What holds the handlebar of a diver's cart to its steering column? The bar is 25.9 mm across, its axis 78 mm above the column's top face and 7 mm ahead of the column's axis. The column offers four M5 threads on a 35.25 mm radius, at 45° and 115° to either side of straight ahead. Two hose adapters, 25.4 mm over their corners, rise 3 mm ahead of the axis and 16.5 mm to each side; a 12.6 mm plug lies 14 mm behind it. Hoses leave above them, within 28 mm of the centre plane. The part must also overlap a bush flange, 78.5 to 88.5 mm across and 0.8 mm below the face, to keep the column from dropping out. The diver's hands bring 200 N in any direction. Sea water, ten a year.

A U of 3.42 mm 316 sheet, laser-cut and bent twice, does it in one piece and leaves the hoses a free way between its legs, which stand 92 mm apart outside.

The flat base has two 26.5 mm holes for the adapters and a notch of 7 mm radius for the plug. Rounded ears around the four screws reach 41.75 mm from the axis, over the bush's flange, so they retain the column. The screw holes lie close to the bends, which would distort them, so they are drilled after bending.

The legs are 36 mm wide and taper toward the top, where a round saddle takes the bar for welding. Pushed sideways with 200 N, each leg bends with 100 N x 39 mm = 3.9 N m. Near the saddle, about 28 mm wide, that gives 70 MPa, well below the 230 MPa at which 316 yields.

The model, in CadQuery:

```python
"""Handle strap."""

import math

import cadquery as cq

STRAP_T = 3.42
WELD_GAP = 0.15
PORT_X, PORT_Y, PLUG_X = 3, 16.5, -14
JOURNAL_D = 78
MOTOR_WELL_D = 63
HANDLE_D = 25.9
HANDLE_X, HANDLE_RISE = 7, 78
STRAP_HALF, STRAP_REAR, STRAP_FRONT, STRAP_KNEE, STRAP_TIP, STRAP_BEND = 46, -10, 26, 58, 9, 4
STRAP_HOLE_D, STRAP_NOTCH_R, STRAP_BASE_REAR = 26.5, 7, -13.5
STRAP_SCREW_ANGLES = (45, 115, -115, -45)
STRAP_EAR_R = 6.5
STRAP_SCREW_R = (JOURNAL_D + MOTOR_WELL_D) / 4
STRAP_SCREW_HOLE_D = 5.3


def bend_section(plane, radius, thickness):
    """A bend: it leaves the sheet's outer face at the plane's origin along x, and turns toward y."""
    outer = radius + thickness
    s = math.sqrt(0.5)
    return (
        cq.Workplane(plane)
        .moveTo(0, 0)
        .threePointArc((outer * s, outer - outer * s), (outer, outer))
        .lineTo(radius, outer)
        .threePointArc((radius * s, outer - radius * s), (0, thickness))
        .close()
    )


def turned_by(radius, degrees):
    angle = math.radians(degrees)
    return radius * math.cos(angle), radius * math.sin(angle)


STRAP_SCREWS = [turned_by(STRAP_SCREW_R, angle) for angle in STRAP_SCREW_ANGLES]


def strap_face():
    """The strap's flat middle. It is screwed to the column's top face, and stands clear of the hose adapters and the plug."""
    return (
        cq.Workplane("XY")
        .moveTo((STRAP_BASE_REAR + STRAP_FRONT) / 2, 0)
        .rect(STRAP_FRONT - STRAP_BASE_REAR, 2 * (STRAP_HALF - STRAP_BEND - STRAP_T))
        .extrude(STRAP_T)
        .pushPoints(STRAP_SCREWS)
        .circle(STRAP_EAR_R)
        .extrude(STRAP_T)
        .pushPoints([(PORT_X, PORT_Y), (PORT_X, -PORT_Y)])
        .circle(STRAP_HOLE_D / 2)
        .cutBlind(STRAP_T)
        .pushPoints([(PLUG_X, 0)])
        .circle(STRAP_NOTCH_R)
        .cutBlind(STRAP_T)
        .pushPoints(STRAP_SCREWS)
        .circle(STRAP_SCREW_HOLE_D / 2)
        .cutBlind(STRAP_T)
    )


def strap_leg():
    """One upright, with a saddle for the bar."""
    foot, top = STRAP_BEND + STRAP_T, HANDLE_RISE - STRAP_TIP
    return (
        cq.Workplane("XZ", origin=(0, STRAP_HALF, 0))
        .polyline([(STRAP_REAR, foot), (STRAP_FRONT, foot), (STRAP_FRONT, STRAP_KNEE), (HANDLE_X + 12, top), (HANDLE_X - 12, top), (STRAP_REAR, STRAP_KNEE)])
        .close()
        .extrude(STRAP_T)
        .pushPoints([(HANDLE_X, HANDLE_RISE)])
        .circle(HANDLE_D / 2 + WELD_GAP)
        .cutBlind(STRAP_T)
    )


outer = STRAP_BEND + STRAP_T
across = cq.Plane(origin=(STRAP_REAR, STRAP_HALF - outer, 0), xDir=(0, 1, 0), normal=(1, 0, 0))
side = bend_section(across, STRAP_BEND, STRAP_T).extrude(STRAP_FRONT - STRAP_REAR).union(strap_leg())
strap = strap_face().union(side).union(side.mirror("XZ"))

result = strap
```
